A long pull rod connects a breaker's spring mechanism to the shaft that works its contacts. Its front part is an adjustable screw assembly. You are designing the rear part, 150 a year.

Distances are from the rear pin's axis, along the rod.

- Rear end: a hardened pin, ground to 11.95 mm, between two arms 10.4 mm apart. It turns through about 20°.
- Front end: a 12.7 mm round steel stud on the rod's centre line, its end 353 mm from the pin. Its last 50 mm are free for a permanent joint.
- At about 215 mm the rod passes a steel wall through a slot 16 mm wide and 38 mm high, sloping 19° to the wall's normal.
- At about 74 mm the front edge of a level steel plate is only 10 mm above the rod's centre line. The rod runs in a notch there, 11.5 mm wide, and its rear end must pass through it on assembly.
- Load: 8 kN, always tension, applied suddenly, 10,000 times.
- Stretch must stay small, as it reduces contact travel.

A rod that is only ever pulled needs no stiffness against buckling, so a flat bar will do. I cut it from 9.53 mm S355 plate. That slips between the arms with 0.9 mm to spare and passes the wall's slot easily, and the plate's notch with 1 mm on each side.

The long middle is 20 mm wide: 8 kN on 191 mm² is 42 MPa, and the stretch is under 0.1 mm. The rear eye is 27 mm across, which leaves 143 mm² beside the pin hole, or 56 MPa. The hole is reamed to 12 mm, because play here is lost contact travel. The 0.05 mm that is left lets the pin turn, even with zinc in the hole.

At the front the bar widens to 27 mm and forks. A slot 12.9 mm wide takes the last 30 mm of the stud, which is then welded in. The two legs together have 134 mm² and see 60 MPa. The fork keeps the pull on the bar's centre line, where a lapped stud would bend it. It is zinc-plated after welding.

The model, in CadQuery:

```python
"""Drive link, lying flat. Its stud is welded into the fork.

The origin is the front pin of the whole rod, not the rear pin. The rear pin is at x = 507.6, and the stud's end at x = 155.
"""

from math import cos, dist, radians, sin
import cadquery as cq


def polar(radius, angle, centre=(0, 0)):
    return centre[0] + radius * cos(radians(angle)), centre[1] + radius * sin(radians(angle))


T10 = 9.53
T13 = 12.7
SLIP = 0.2  # onto a hole that a bar slides through or is welded into
JACK = (315, 184)
MAIN = (-138, 431)
LINK_W = 20
LINK_EYE = 27
LINK_PIN_D = 12
LINK_STUD = (63, 155)
LINK_FORK = 125
MAIN_PIN = polar(34, 266)
JACK_PIN = polar(55, 63)  # the rear pin, from the axis of the shaft that works the contacts
LINK_ENDS = [(MAIN[0] + MAIN_PIN[0], MAIN[1] + MAIN_PIN[1]), (JACK[0] + JACK_PIN[0], JACK[1] + JACK_PIN[1])]

length, root, half = dist(*LINK_ENDS), LINK_STUD[1], LINK_EYE / 2
side = [(LINK_FORK, half), (root + 10, half), (root + 25, LINK_W / 2), (length, LINK_W / 2)]

result = (
    cq.Workplane("XY")
    .polyline(side + [(x, -y) for x, y in side[::-1]])
    .close()
    .extrude(T10)
    .moveTo(length, 0)
    .circle(LINK_EYE / 2)
    .extrude(T10)
    .moveTo(length, 0)
    .circle(LINK_PIN_D / 2)
    .cutThruAll()
    .moveTo(root / 2, 0)
    .rect(root, T13 + SLIP)
    .cutThruAll()
)
```
